Design the plate between a robot's right mast column, as seen from the front, and its chassis. Measure x outwards from the robot's centreline and y backwards. Two machined seats at one height span x 234 to 350, one from y 5 to 36 and the other from y 170 to 255. They have M12 threads at x 251 and 333, at y 20.5 and 235, and a 10 mm pin at x 292, y 20.5 that stands up 11 mm. The column, 60 x 150 mm, is centred at x 315 and starts at y 50. Its M10 threads are at (334.5, 76), (295.5, 123), (334.5, 185) and (295.5, 185). A 30 mm belt passes through at x 315, y 53.5 and 152.5. A chassis web lies 2 mm under the plate between the seats, and a rubber buffer with an M8 stud stands at (268, 65). Level with the plate, a sheet panel 1.5 mm thick runs across the robot at y 48 and ends at x 244. Expect 0.8 kN m of fore-and-aft bending. We build 500 a year.

The plate bridges a 134 mm gap between its seats with the column standing partly over it, so bending sets the thickness. I use 20 mm S235, laser cut, 116 x 250 mm overall.

The bolts resist 0.8 kN m over 214.5 mm, so each end pulls with 3.7 kN. The weakest place is beside the front belt slot, where 62 mm of width is left. At 43 mm from the bolts that gives about 39 MPa.

The belt slots are 40 x 20 mm and clear the belt all round. The column's four screws are countersunk from below, because two of them lie on the rear seat.

The M12 holes are 14.5 mm, loose enough that the bolts never fight the pin. The pin's hole is reamed to 10.02 mm and sets the foot's position. The buffer's hole is tapped M8.

CAD program (CadQuery, mm):

```python
"""Right foot."""

import math
import cadquery as cq

SIDES = (1, -1)
PAD_X = (234, 350)
FRONT_PAD_Y = (5, 36)
REAR_PAD_Y = (170, 255)
PAD_MIDDLE = sum(PAD_X) / 2
FOOT_BOLT_X, FOOT_BOLT_Y, FOOT_DOWEL = [PAD_MIDDLE + s * 41 for s in SIDES], (20.5, 235), (10, 30)  # ISO 2338
FOOT_BOLT_HOLE = 14.5  # ISO 273, coarse
PORT_HOLE = 11  # ISO 273, medium
COLUMN_X = 315
COLUMN_Y = 50
FOOT_T = 20
PORTS = [(19.5, 26), (-19.5, 73), (19.5, 135), (-19.5, 135)]  # screw ports
LIFT_PULLEY = (40, 8, 30)  # HTD 8M: teeth, pitch, belt width
SHAFT_Y = 103
BUFFER_AT = (268, 65)
BELT_SLOT = (40, 20, 6)
SEAT_PLAY = 0.02  # of the pin in its reamed hole
GROOVE_DEPTH = 3.6
BELT_BACK = 2.2  # Thickness of an HTD belt behind its teeth


def tip_radius(wheel):
    """Over the teeth of an HTD pulley."""
    teeth, pitch, _ = wheel
    return round(teeth * pitch / (2 * math.pi) - 0.686, 2)


BELT_RUNS = [SHAFT_Y + s * (tip_radius(LIFT_PULLEY) + (BELT_BACK - GROOVE_DEPTH) / 2) for s in SIDES]  # the middle of back and teeth


def make_right_foot():
    (x0, x1), (y0, fore), (aft, y1) = PAD_X, FRONT_PAD_Y, REAR_PAD_Y
    long, wide, radius = BELT_SLOT

    notch = (
        cq.Workplane("XY")
        .polyline([(x0, aft + 20), (x0 + 14, aft), (x0 + 14, fore + 6), (x0, fore)])
        .close()
        .extrude(FOOT_T)
    )
    belt_slots = (
        cq.Workplane("XY")
        .pushPoints([(COLUMN_X, y) for y in BELT_RUNS])
        .rect(long, wide)
        .extrude(FOOT_T)
        .edges("|Z")
        .fillet(radius)
    )
    foot = (
        cq.Workplane("XY")
        .moveTo(PAD_MIDDLE, (y0 + y1) / 2)
        .rect(x1 - x0, y1 - y0)
        .extrude(FOOT_T)
        .edges("|Z")
        .fillet(5)
        .cut(notch)
        .cut(belt_slots)
    )
    for d, points in (
        (FOOT_BOLT_HOLE, [(x, y) for x in FOOT_BOLT_X for y in FOOT_BOLT_Y]),
        (8, [BUFFER_AT]),
        (FOOT_DOWEL[0] + SEAT_PLAY, [(PAD_MIDDLE, FOOT_BOLT_Y[0])]),
    ):
        foot = foot.cut(cq.Workplane("XY").pushPoints(points).circle(d / 2).extrude(FOOT_T))

    # Holes for ISO 10642 screws, sunk from below, where the workplane's y points to -Y
    return (
        foot.copyWorkplane(cq.Workplane(cq.Plane((0, 0, 0), (1, 0, 0), (0, 0, -1))))
        .pushPoints([(COLUMN_X + u, -(COLUMN_Y + v)) for u, v in PORTS])
        .cskHole(PORT_HOLE, 2 * 1.12 * 10, 90)
    )


result = make_right_foot()
```
